The robot's base is a hollow iron drum, open underneath, and we need the part that shuts it. Heights count from the workshop floor, diameters from the drum's axis. The drum offers a machined ring that faces down, 14 mm above the floor, from 610 mm inside to 674 mm outside diameter, with at least 20 mm of iron behind it. Beyond 674 the casting comes lower.

Sleeved cables, under 10 kg in all, lie on the part's upper side and shift a little as the robot turns. It should not sag more than 1 mm under them. Keep everything at least 3 mm off the floor, which is never quite flat. Dust and splashed water must stay out (IP54). It goes on from below before the robot is set down, and is not reached again in normal service. We build 300 a year.

With only 14 mm under the seat, this wants to be a flat plate. A 670 mm disc lies in the 674 recess with 2 mm to spare all round, and overlaps the ring by 30 mm.

I take 3 mm S235. With 10 kg of cable spread over it and its own weight, it sags about 0.7 mm, even if the rim is counted as merely resting. Twelve M6 screws on a 644 mm circle pass through 6.6 mm holes, 17 mm outside the opening and 13 mm from the disc's edge. They stand 167 mm apart and clamp the rim onto a bead of sealant. Their 6 mm heads end 14 - 3 - 6 = 5 mm above the floor.

Disc and holes are laser cut in one go, with no bends and no tool to pay for at 300 a year. Powder coating protects the steel, as nobody will see rust under there.

The part in CadQuery (millimetres):

```python
"""Floor cover. z = 0 is the upper side, which lies against the drum's ring 14 mm above the floor; z points down."""

import cadquery as cq

CLEAR = {3: 3.4, 4: 4.5, 5: 5.5, 6: 6.6, 8: 9, 10: 11, 12: 13.5, 16: 17.5, 20: 22}
COVER_D = 670
COVER_T = 3
COVER_PCD = 644
COVER_SCREWS = 12

result = (
    cq.Workplane("XY")
    .circle(COVER_D / 2)
    .polarArray(COVER_PCD / 2, 180 / COVER_SCREWS, 360, COVER_SCREWS)
    .circle(CLEAR[6] / 2)
    .extrude(COVER_T)
)
```
